A faucet lever is fixed by a set screw at the bottom of a 6 mm hole, and this small cover closes the hole. The hole runs square through a wall about 2.2 mm thick, whose outside is a cylinder of 25.4 mm radius; behind the wall the lever is hollow, with several millimetres of room before the screw. The cover must go in by thumb, stay in through daily wiping, and come out with a small blade when a plumber needs the screw, without marking the chrome. It carries no load and meets warm water and cleaners. One per faucet, 60,000 a year.

Repeated snapping and cleaners suit polypropylene, moulded in one shot.

A 7 mm head, 0.9 mm high with a rounded edge, covers the hole's rim. Behind it a hollow stub, 5.9 mm across, is split by a 2.4 mm slot into two legs with walls just under 1 mm, so they bend inwards easily. Each ends in a barb that stands 0.35 mm beyond the hole's edge. The barbs begin 2.5 mm behind the head, just past the wall. Both their faces slope: the front one for pushing in, the rear one so that prying draws the legs together instead of tearing them.

Both legs are cut flat at their sides, to 4 mm wide along the slot. Left round, the barbs measure 6.2 mm in that direction, and bending the legs inwards doesn't narrow that, so they catch in the hole by at least 0.1 mm on each side. With the flats, each leg passes with a bend of 0.45 mm, for which the slot leaves room.

For the blade there is a notch under the head's edge, 2.4 mm wide and 0.4 mm high. The mould parts under the head and needs a slide behind each barb.

CAD program (CadQuery, mm):

```python
"""Plug."""

import cadquery as cq

PLUG_D = 6
PLUG_GRIP = 2.5
LEG_W = 4  # along the slot

plug = cq.Workplane("XY").circle(PLUG_D / 2 + 0.5).extrude(0.9).faces(">Z").edges().fillet(0.4)

r, barb = PLUG_D / 2, -PLUG_GRIP
legs = (
    cq.Workplane("XZ")
    .polyline([
        (r - 1, 0),
        (r - 0.05, 0),
        (r - 0.05, barb),
        (r + 0.35, barb - 0.4),
        (r + 0.35, barb - 0.7),
        (r - 0.2, barb - 1.8),
        (r - 0.95, barb - 1.8),
    ])
    .close()
    .revolve(360, (0, 0, 0), (0, 1, 0))
)  # split snap legs

pry_notch = (
    cq.Workplane("XY")
    .box(PLUG_D / 2 + 0.05, 2.4, 0.4, centered=(False, True, False))
    .translate((-PLUG_D, 0, 0))
)

slot = (
    cq.Workplane("XZ")
    .polyline([(-1.2, 0), (1.2, 0), (1.3, -5), (-1.3, -5)])
    .close()
    .extrude(4, both=True)
)

flats = (
    cq.Workplane("XY")
    .pushPoints([(0, LEG_W / 2 + 1), (0, -LEG_W / 2 - 1)])
    .rect(8, 2)
    .extrude(-5)
)  # at the legs' sides, so that the barbs pass the hole

result = plug.union(legs).cut(pry_notch).cut(slot).cut(flats)
```
